A forged jaw has to be fixed for good in the handle of a pair of filter pliers, without any rattle. Its tang, 6.8 mm thick, lies between two 2 mm steel walls that are 7 mm apart. Two rivets hold it, 25.2 mm from each other, through 5.2 mm holes in both walls and the tang. All three are hardened before riveting.

Take the middle plane of the tang as datum; the walls' outer faces are then at ±5.5 mm. The worse-placed rivet carries 5 kN across its axis, shared by both walls. The tool has to slip between pipes, so stay within 10 mm of the datum on either side. Each tool takes two, which makes 100,000 a year.

A loose fit would let the jaw rock, so this rivet has to fill its holes. I use a plain 5 mm shank with no shoulder. It goes in with 0.2 mm of play and swells to 5.2 mm as the second head is set.

That calls for a soft steel: 23MnB4, cold headed and left unhardened, with zinc plating put on before assembly. The load crosses two sections of 21.2 mm² each, so the shear is 5,000 / 42.4 = 118 MPa.

Both heads are domes 9 mm across and 2.25 mm high. They end 7.75 mm from the middle plane, inside the 10 mm allowed.

The part in FreeCAD (millimetres):

```python
"""Tang rivet."""

import math
import FreeCAD as App
import Part
from FreeCAD import Vector

GAP, SHEET = 7, 2  # room between the cheeks, and both handles' walls
CHEEK_R = GAP / 2 + SHEET
DOME, PLAY = 0.25, 0.2  # a head's height in head diameters; play round a rivet as it goes in
tail, head, grip = 5 + PLAY, 9, 2 * CHEEK_R

head_r, tail_r, seat = head / 2, tail / 2, grip / 2
rise = DOME * head
top = seat + rise
dome_r = (head_r**2 + rise**2) / (2 * rise)
half_angle = math.asin(head_r / dome_r) / 2
mid_x = dome_r * math.sin(half_angle)
mid_z = top - dome_r * (1 - math.cos(half_angle))

lower_dome = Part.Arc(Vector(0, 0, -top), Vector(mid_x, 0, -mid_z), Vector(head_r, 0, -seat))
shank = Part.makePolygon([
    Vector(head_r, 0, -seat),
    Vector(tail_r, 0, -seat),
    Vector(tail_r, 0, seat),
    Vector(head_r, 0, seat),
])
upper_dome = Part.Arc(Vector(head_r, 0, seat), Vector(mid_x, 0, mid_z), Vector(0, 0, top))
axis = Part.LineSegment(Vector(0, 0, top), Vector(0, 0, -top))

profile = Part.Wire([lower_dome.toShape(), *shank.Edges, upper_dome.toShape(), axis.toShape()])
result = Part.Face(profile).revolve(Vector(0, 0, 0), Vector(0, 0, 1), 360)
Part.show(result)
```
